A battery door is held by a quarter-turn latch, whose tongue must catch behind the edge of the opening and pull the door onto its foam seal, from 3 mm free to 2 mm squeezed. Seen from the latch's axis, the edge is 18 mm away and the wall behind which the tongue lies is 3 mm thick; the spindle ends in a shoulder 12 mm across with a 6 mm square, 1.7 mm long, and an M4 thread in its middle. Staff turn it by hand several times a day with wet gloves, and 200 tongues are needed yearly.

Two jobs fall to one small plate: reach behind the wall, and draw the door in by at least 1 mm as it turns.

I cut it from 1.9 mm stainless 304, which stands wet gloves without a coating. It is 37 mm long and 18 mm wide with round ends. The long end reaches 28 mm from the axis, so it laps the wall by 10 mm. Turned away, its half width of 9 mm clears the edge at 18 mm.

A ramp 1.5 mm deep at 15° is ground along each long edge, on the face toward the wall. As the tongue turns in, its round end meets the wall's edge first, 7.9 mm from the tongue's middle line, where the ramp is 1.2 mm deep. That covers the 1 mm of squeeze with 0.2 mm in hand. A flat 6.8 mm wide remains between the ramps, where the tongue rests when shut.

The square hole is 6.3 mm. Since the plate is thicker than the 1.7 mm square, the screw clamps it against the spindle's shoulder and it cannot rattle.

CAD program (FreeCAD, mm):

```python
"""Latch cam."""

import math
import FreeCAD as App
import Part
from FreeCAD import Vector

SHEET = 1.9
CAM, CAM_RAMP = (37, 18), (1.5, 15)  # the latch's tongue; depth and angle of the ramps that draw the door onto its seal
ramped = True

(length, width), (depth, angle) = CAM, CAM_RAMP
r = width / 2
end = length - width  # centre of the far round end
outline = Part.Wire([
    Part.LineSegment(Vector(0, -r, 0), Vector(end, -r, 0)).toShape(),
    Part.Arc(Vector(end, -r, 0), Vector(end + r, 0, 0), Vector(end, r, 0)).toShape(),
    Part.LineSegment(Vector(end, r, 0), Vector(0, r, 0)).toShape(),
    Part.Arc(Vector(0, r, 0), Vector(-r, 0, 0), Vector(0, -r, 0)).toShape(),
])
cam = Part.Face(outline).extrude(Vector(0, 0, -SHEET))
cam = cam.cut(Part.makeBox(6.3, 6.3, SHEET, Vector(-6.3 / 2, -6.3 / 2, -SHEET)))
if ramped:
    profile = Part.makePolygon([
        Vector(-length, r, -depth),
        Vector(-length, r, 0),
        Vector(-length, r - depth / math.tan(math.radians(angle)), 0),
        Vector(-length, r, -depth),
    ])
    ramp = Part.Face(profile).extrude(Vector(2 * length, 0, 0))
    cam = cam.cut(ramp)
    cam = cam.cut(ramp.mirror(Vector(0, 0, 0), Vector(0, 1, 0)))

result = cam
Part.show(result)
```
